At the tip of a drone's spray boom, a small motor spins a disc that throws the liquid off as drops. This part hangs the motor and aims the feed.

Origin on the boom's axis above the disc's centre, x outward, z up:
- Boom: 12 mm tube, rising outward by 9.5°, ending at +2 mm, with an M3 cross bolt 17 mm back.
- Motor: 24.4 mm across and 18 mm high, shaft down, front at z = -58. Its 6 mm socket stands up at x = -9 to z = -28 and takes a 7.6 mm sealing plug.
- A plate closes the motor's space from below, with M2 screws at y = ±19.
- Feed nozzle: M5, seated at x = -30.9, z = -49.7, pointing down and outward at 40° from plumb.
- Disc: 54 mm across, top at z = -63.
- 20 N sideways at the disc; wet with chemicals.
- 200 a year.

Three directions meet here: the rising boom, the plumb motor and the slanted nozzle. Milling would take several set-ups and a mould doesn't pay at 200 a year, so I print it in one piece in PA12.

The collar has a 12.4 mm bore and flat bosses for its bolt. A 9 mm stem carries the cup. With 20 N at the disc, about 60 mm below the collar, the stem sees 17 MPa, roughly a third of what the nylon bears.

The cup is 32 mm outside with a 25.2 mm bore. The motor's socket comes up through a 6.4 mm hole in its roof, where the plug seats. What still gets in leaves by a 3 x 1.5 mm notch at the bottom edge.

Printed threads would wear, so the nozzle's ear has a 6 mm bore for a heat-set insert, and a web ties the ear to the cup.

The model, in FreeCAD:

```python
"""Atomiser hanger. Collar, stem and motor cup in one; the origin is on the boom's axis, plumb over the disc."""

import FreeCAD as App
import Part
from FreeCAD import Vector

CLEAR = {2: 2.4, 3: 3.4, 4: 4.5, 5: 5.5}  # clearance holes, by thread
PRINT_PLAY = 0.4  # of a tube in a printed sleeve
BOOM_RISE = 9.5
OUTER_D = 12
HANGER_D, HANGER_BACK, HANGER_BOLT_U, HANGER_SEAT = 19, 26, 17, 2
STEM_D, CUP_D, CUP_BORE, CUP_TOP, CUP_BOTTOM = 9, 32, 25.2, -36, -58
CUP_EAR_Y, CUP_EAR_D, CUP_EAR_H, CUP_DRAIN = 19, 7, 8, (3, 1.5)
SPIN_SOCKET_X = -9
SPIN_SOCKET_D = 6
SPIN_SOCKET_Z = CUP_TOP + 8
SPIN_PLUG_D = 7.6
DISC_Z = -75
DISC_FLOOR = 1.6
JET_L = 12
JET_EAR_D = 11
JET_EAR_L = 10
INSERT_D = 6
JET_AIM_X, JET_TILT, JET_REACH = -11, 40, 31  # it feeds the disc beside the hub, inside the vanes
X, Y, Z = Vector(1, 0, 0), Vector(0, 1, 0), Vector(0, 0, 1)
JET = App.Placement(Vector(JET_AIM_X, 0, DISC_Z + DISC_FLOOR), App.Rotation(Y, -JET_TILT)) * App.Placement(Vector(0, 0, JET_REACH), App.Rotation())  # its seat on the hanger


def section(points):
    """A closed outline of (r, z) points, ready to revolve about z."""
    return Part.Face(Part.makePolygon([Vector(r, 0, z) for r, z in points + points[:1]]))


RISE = App.Placement(Vector(0, 0, 0), App.Rotation(Y, -BOOM_RISE))
CUP_EARS = [(0, CUP_EAR_Y), (0, -CUP_EAR_Y)]

collar = Part.makeCylinder(HANGER_D / 2 - 1, HANGER_BACK + 7, Vector(-HANGER_BACK, 0, 0), X)
collar = collar.makeFillet(4, [e for e in collar.Edges if abs(e.CenterOfMass.x - 7) < 0.01])
collar = collar.transformed(RISE.toMatrix())

cup = section([(0, 0), (STEM_D / 2, 0), (STEM_D / 2, CUP_TOP + 8), (CUP_D / 2 - 2, CUP_TOP + 2), (CUP_D / 2, CUP_TOP), (CUP_D / 2, CUP_BOTTOM), (0, CUP_BOTTOM)]).revolve(Vector(0, 0, 0), Z, 360)

r = CUP_EAR_D / 2
a, b = Vector(r, -CUP_EAR_Y, CUP_BOTTOM), Vector(r, CUP_EAR_Y, CUP_BOTTOM)
c, d = Vector(-r, CUP_EAR_Y, CUP_BOTTOM), Vector(-r, -CUP_EAR_Y, CUP_BOTTOM)
slot = Part.Wire([
    Part.LineSegment(a, b).toShape(),
    Part.Arc(b, Vector(0, CUP_EAR_Y + r, CUP_BOTTOM), c).toShape(),
    Part.LineSegment(c, d).toShape(),
    Part.Arc(d, Vector(0, -CUP_EAR_Y - r, CUP_BOTTOM), a).toShape(),
])
ears = Part.Face(slot).extrude(Vector(0, 0, CUP_EAR_H))

spin_seat = Part.makeCylinder(SPIN_PLUG_D / 2 + 0.8, SPIN_SOCKET_Z - CUP_TOP, Vector(SPIN_SOCKET_X, 0, CUP_TOP))  # the plug's seat

jet_ear = Part.makeCylinder(JET_EAR_D / 2, JET_EAR_L, Vector(0, 0, -JET_EAR_L)).transformed(JET.toMatrix())
low, high = (JET.multVec(Vector(0, 0, z)) for z in (1 - JET_EAR_L, -1))
web = section([(1 - CUP_D / 2, CUP_BOTTOM + 2), (1 - CUP_D / 2, CUP_BOTTOM + 12), (high.x, high.z), (low.x, low.z)])
web = web.translated(Vector(0, -3, 0)).extrude(Vector(0, 6, 0))  # web to the jet's ear

bolt_base = Vector(-HANGER_BOLT_U, 0, -HANGER_D / 2)
bolt_boss = Part.makeCylinder(CUP_EAR_D / 2, HANGER_D, bolt_base).transformed(RISE.toMatrix())

hanger = collar.multiFuse([cup, ears, spin_seat, jet_ear, web, bolt_boss]).removeSplitter()

hanger = hanger.cut(Part.makeCylinder(INSERT_D / 2, JET_L, Vector(0, 0, -JET_L)).transformed(JET.toMatrix()))  # for the M5 heat-set insert
hanger = hanger.cut(Part.makeCylinder(CLEAR[3] / 2, HANGER_D, bolt_base).transformed(RISE.toMatrix()))
boom = Part.makeCylinder((OUTER_D + PRINT_PLAY) / 2, 2 * HANGER_BACK, Vector(HANGER_SEAT - 2 * HANGER_BACK, 0, 0), X)
hanger = hanger.cut(boom.transformed(RISE.toMatrix()))
for places, d, depth in (([(0, 0)], CUP_BORE, CUP_TOP - CUP_BOTTOM - 1), ([(SPIN_SOCKET_X, 0)], SPIN_SOCKET_D + PRINT_PLAY, SPIN_SOCKET_Z - CUP_BOTTOM),
                         (CUP_EARS, CLEAR[2], CUP_EAR_H)):
    for x, y in places:
        hanger = hanger.cut(Part.makeCylinder(d / 2, depth, Vector(x, y, CUP_BOTTOM)))
hanger = hanger.cut(Part.makeBox(CUP_D / 2, *CUP_DRAIN, Vector(CUP_D / 4, -CUP_DRAIN[0] / 2, CUP_BOTTOM)))  # drains the cup

result = hanger.removeSplitter()
Part.show(result)
```
